- Carries a hand-operated rod that holds back a row of ampoules.
- It stands on a polished table. The table is 14 mm thick there, with a 5.5 mm hole, and can be reached from below.
- The rod is 5 mm in diameter, level, its axis 53 mm above the table. It must slide by hand and be clamped by hand, from above.
- The clamp is one of the machine's thumb screws: M5, 8 mm long under a 16 mm head.
- The row pushes on the rod's tip with about 0.6 N, 47 mm to the side of the post's axis.
- Spills are wiped off daily.
- 20 a year.

The load is tiny, 0.6 N x 47 mm = 28 N mm of twist, so a single screw from under the table holds the post. That leaves no flange on the table to clean round.

I take 12 mm bright bar of 303 and face it to 62.5 mm. The lower end has a blind M5 thread, 13 deep; a 25 mm screw through the 14 mm table engages 11 of them.

A 5.1 mm cross hole at 53 mm lets the rod slide, with 3.4 mm of metal on each side. An M5 thread runs from the top down into that hole, so the thumb screw presses straight on the rod. Its tip meets the rod with the head still 1 mm above the post, so it clamps before the head touches.

The part in FreeCAD (millimetres):

```python
"""Stop post."""

import FreeCAD as App
import Part
from FreeCAD import Vector

STOP_Z = 53
STOP_POST_D = 12
STOP_ROD_D = 5
PITCH = {3: 0.5, 4: 0.7, 5: 0.8, 6: 1.0, 8: 1.25, 10: 1.5}
X = Vector(1, 0, 0)
Z = Vector(0, 0, 1)


def holes(body, spots, out, d, depth, point=False):
    """Holes that enter at the spots, in a face that looks along out."""
    for spot in spots:
        body = body.cut(Part.makeCylinder(d / 2, depth, spot, out * -1))
        if point:
            body = body.cut(Part.makeCone(d / 2, 0, 0.3 * d, spot - out * depth, out * -1))
    return body


def tapped(body, spots, out, m, depth):
    """Blind threads; the drill goes three pitches deeper."""
    body = holes(body, spots, out, m, depth)
    return holes(body, spots, out, round(m - PITCH[m], 1), depth + 3 * PITCH[m], point=True)


post = Part.makeCylinder(STOP_POST_D / 2, STOP_Z + 9.5)
post = post.makeChamfer(0.5, [e for e in post.Edges if isinstance(e.Curve, Part.Circle)])
post = tapped(post, [Vector(0, 0, 0)], Z * -1, 5, 13)
# The rod hole runs 1 mm past the post on both sides
post = holes(post, [Vector(STOP_POST_D / 2 + 1, 0, STOP_Z)], X, STOP_ROD_D + 0.1, STOP_POST_D + 2)
post = holes(post, [Vector(0, 0, STOP_Z + 9.5)], Z, 5, 9.5)

result = post.removeSplitter()
Part.show(result)
```
